Please design the spindle for the small linear drives of a prosthetic hand. There are five alike in each hand, so 750 a year. A gear turns it, and a nut on it pulls a finger or the thumb. Heights are along its axis from the frame's foot, z 0:

- loose hardened shim, 3.03 mm bore: −4.95 to −4.45, with 0.6 mm of free depth behind it
- gear with a D bore of 3.03 mm, flat 1.02 mm from the centre: −4.4 to −1.9
- thrust ball bearing, 3 mm bore, 8 mm outside: −0.9 to 2.6; the pull presses it upward
- plain bush, 3 mm bore: 2.6 to 6.6
- nut, phosphor bronze, No. 4-40 UNC, 10 mm long: its lower end travels from 6.8 to 22.6; after each power-up the thumb's is run down onto the bush, at 6.6, to zero its encoder
- a cross pin, which comes down to 28.3 when the nut is at 6.8, and to 28.1 when the thumb's is on the bush

Driven load is 113 N at 34 N mm. Standing still it may see 590 N, and it must not turn back under load. Expect sweat.

Everything here sits on one axis, so thread, journal and collar are turned in one chucking. 303 stainless cuts cleanly and, greased, stands sweat.

The thread's lead angle is 4.8 degrees, below the friction angle of greased steel in bronze, so the load cannot turn it. It runs from z 6.6 to 27.8 and leaves 5.2 mm in the nut at full reach. A thread to z 28.2 would stay just short of the cross pin in use, but be 0.1 mm too long when the thumb is zeroed: the tip would strike the pin before the nut meets the bush. Ending at z 27.8, it clears the pin there by 0.3 mm. Its root is about 2.07 mm, 3.4 mm²: 590 N make 175 MPa, under the yield of 303.

The 1 mm between gear and bearing becomes a 6 mm collar, which passes the pull to the bearing. The journal is 2.97 mm across. Below the collar a diameter of 3.00 mm carries a milled flat for the gear, so the torque does not rely on adhesive. The tail ends at z −5.2: it centres the shim and stays clear of the free depth's end.

The model, in CadQuery:

```python
"""Lead screw."""

import cadquery as cq

GEAR_W = 2.5
GEAR_Z = -4.4
D_FLAT = 1.02
THRUST_H = 3.5
THRUST_SEAT = 2.6
SCREW_D = 2.845
SCREW_Z = (-5.2, 6.6, 27.8)  # tail, start of the thread, tip; it clears the cross pin when the thumb's nut is on the bush
JOURNAL_D, COLLAR_D, COLLAR_Z = 3, 6, (GEAR_Z + GEAR_W, THRUST_SEAT - THRUST_H)


def slab(x0, x1, y0, y1, z0, z1):
    return cq.Workplane("XY", origin=(x0, y0, z0)).box(x1 - x0, y1 - y0, z1 - z0, centered=False)


def turned_part(profile):
    return cq.Workplane("XZ").polyline(profile).close().revolve(360, (0, 0), (0, 1))


def screw_profile():
    """Radius and z of the lead screw from its tip: thread, journal, collar, seat of the gear."""
    (tail, start, tip), (low, high), r, journal, crest = SCREW_Z, COLLAR_Z, JOURNAL_D / 2, JOURNAL_D / 2 - 0.015, SCREW_D / 2 - 0.015
    return [(crest - 0.35, tip), (crest, tip - 0.35), (crest, start), (journal, start - 0.4), (journal, high), (COLLAR_D / 2, high), (COLLAR_D / 2, low),
            (r, low), (r, tail + 0.2), (r - 0.2, tail)]


screw = turned_part([(0, SCREW_Z[0]), *screw_profile()[::-1], (0, SCREW_Z[2])])
screw = screw.cut(slab(-2, 2, D_FLAT - 0.02, 2, SCREW_Z[0] - 1, COLLAR_Z[0]))

result = screw
```
